Behind the rear wall of a labeling machine's cabinet is a lifting screw that has to be greased now and then. The wall has an opening for this, and we need the piece that closes it.

- Opening: 300 mm wide, 260 mm high, corners rounded to 10 mm, in a flat painted sheet wall.
- The wall has four M4 threads, on a rectangle of 320 × 280 mm about the opening's middle.
- It must take a tool to open, since the lift moves behind it.
- One person holds it with one hand while undoing the last screw.
- No loads beyond handling; dry hall with packing dust.
- 100 a year.

Nothing here needs a fold or a hinge. A flat cover on the outside of the wall, held by four screws, meets the need for a tool and is the cheapest thing to cut.

It measures 340 × 300 mm, so it laps the opening by 20 mm all round. The screw holes then sit in the corners of that lap, 10 mm in from the cover's edges. They are 4.5 mm for M4, which leaves room for the paint and for small errors in the wall's threads. The corners are rounded to 10 mm.

The sheet is 1.5 mm DC01, laser-cut and powder coated. It weighs 0.34 × 0.30 × 0.0015 × 7850 = 1.2 kg, easy to hold in one hand.

The model, in CadQuery:

```python
"""Rear hatch."""

import cadquery as cq

CLEAR = {3: 3.4, 4: 4.5, 5: 5.5, 6: 6.6, 8: 9}
SHEET = 1.5
HATCH_W = 300
HATCH_H = 260
HATCH_LAP = 20

hatch = (
    cq.Workplane("XZ")
    .rect(HATCH_W + 2 * HATCH_LAP, HATCH_H + 2 * HATCH_LAP)
    .extrude(-SHEET)
    .edges("|Y")
    .fillet(10)
    .faces("<Y")
    .workplane(origin=(0, 0, 0))
    .rect(HATCH_W + HATCH_LAP, HATCH_H + HATCH_LAP, forConstruction=True)
    .vertices()
    .hole(CLEAR[4])
)

result = hatch
```
